In a fog nozzle, liquid flows through a thin central lance and compressed air flows round it. This part joins the nozzle's body to its air cap and carries that air.

Datum: nozzle axis; z = 0 on the body's front face.

- Body: M12 × 1 internal thread, usable to 15.5 mm deep, with an O-ring recessed in its face inside a 16 mm circle.
- Lance: 4 mm across, already fixed in the body. Its tip has a land 7.47 mm across, over which this part must pass.
- Air cap: M12 × 1 stub 7 mm long; its flat shoulder must sit at z = 73. It unscrews for cleaning. O-ring: 13 mm bore, 1.5 mm cord.
- The nozzle swivels in a slot 23 mm wide.
- Air: 2 bar, 11 L/min, through a final outlet of 0.385 mm².
- Dilute peroxide wets it. 60 a year.

Assembly sets the bore: the sleeve goes on over the lance's finished tip, so 8 mm clears the 7.47 mm land. Round the 4 mm lance that leaves 38 mm² for air, about a hundred times the outlet, so little pressure is lost on the way.

The outside is 20 mm, which leaves 1.5 mm on each side in the slot and gives a broad shoulder on the body's O-ring. Below it is a 14 mm stub with an M12 × 1 thread and a relief, so that the shoulder seats fully.

The other end, at z = 73, has the matching thread to 9 mm depth for the cap's 7 mm stub. A recess 16 mm across and 1.2 mm deep squeezes the O-ring's 1.5 mm cord by a fifth.

316 stainless resists the peroxide. Everything is round about one axis, so it is turned, threaded and drilled on the lathe, then blackened.

The part in FreeCAD (millimetres):

```python
"""Nozzle sleeve. Carries the air round the lance, from the body to the air cap."""

import FreeCAD as App
import Part
from FreeCAD import Vector

LEAD = 0.5  # lead-in chamfer
NOZZLE_D = 20
SLEEVE_L = 73
SLEEVE_THREAD = 12
SLEEVE_STUB = 14
SLEEVE_BORE = 8
SLEEVE_SOCKET = 9
SLEEVE_CORE_L = 12
O_RING_SEAT = (16, 1.2)


def half_section(*points):
    """The face that is revolved about z, from corners (radius, height); a third number chamfers that corner."""
    corners = [Vector(point[0], 0, point[1]) for point in points]
    outline = []
    for k, point in enumerate(points):
        here = corners[k]
        neighbours = [corners[k - 1], corners[(k + 1) % len(points)]]
        outline += [here + (other - here).normalize() * point[2] for other in neighbours] if len(point) > 2 else [here]
    return Part.Face(Part.makePolygon(outline + outline[:1]))


def threaded_stub(length):
    """Corners of an M12 x 1 stub with its relief, under a shoulder of the nozzle's diameter on z = 0."""
    r = SLEEVE_THREAD / 2
    return (r, -length, 0.8), (r, -2), (r - 0.8, -2), (r - 0.8, 0), (NOZZLE_D / 2, 0, LEAD)


r, bore, seat, seat_z = SLEEVE_THREAD / 2, SLEEVE_BORE / 2, O_RING_SEAT[0] / 2, SLEEVE_L - O_RING_SEAT[1]
thread_z, core_z = SLEEVE_L - SLEEVE_SOCKET, SLEEVE_L - SLEEVE_CORE_L
tube = half_section((bore, -SLEEVE_STUB), *threaded_stub(SLEEVE_STUB), (NOZZLE_D / 2, SLEEVE_L, 0.3), (seat, SLEEVE_L), (seat, seat_z), (r, seat_z),
                    (r, thread_z), (r - 0.5, thread_z), (r - 0.5, core_z), (bore, core_z)).revolve(Vector(0, 0, 0), Vector(0, 0, 1), 360)

result = tube
Part.show(result)
```
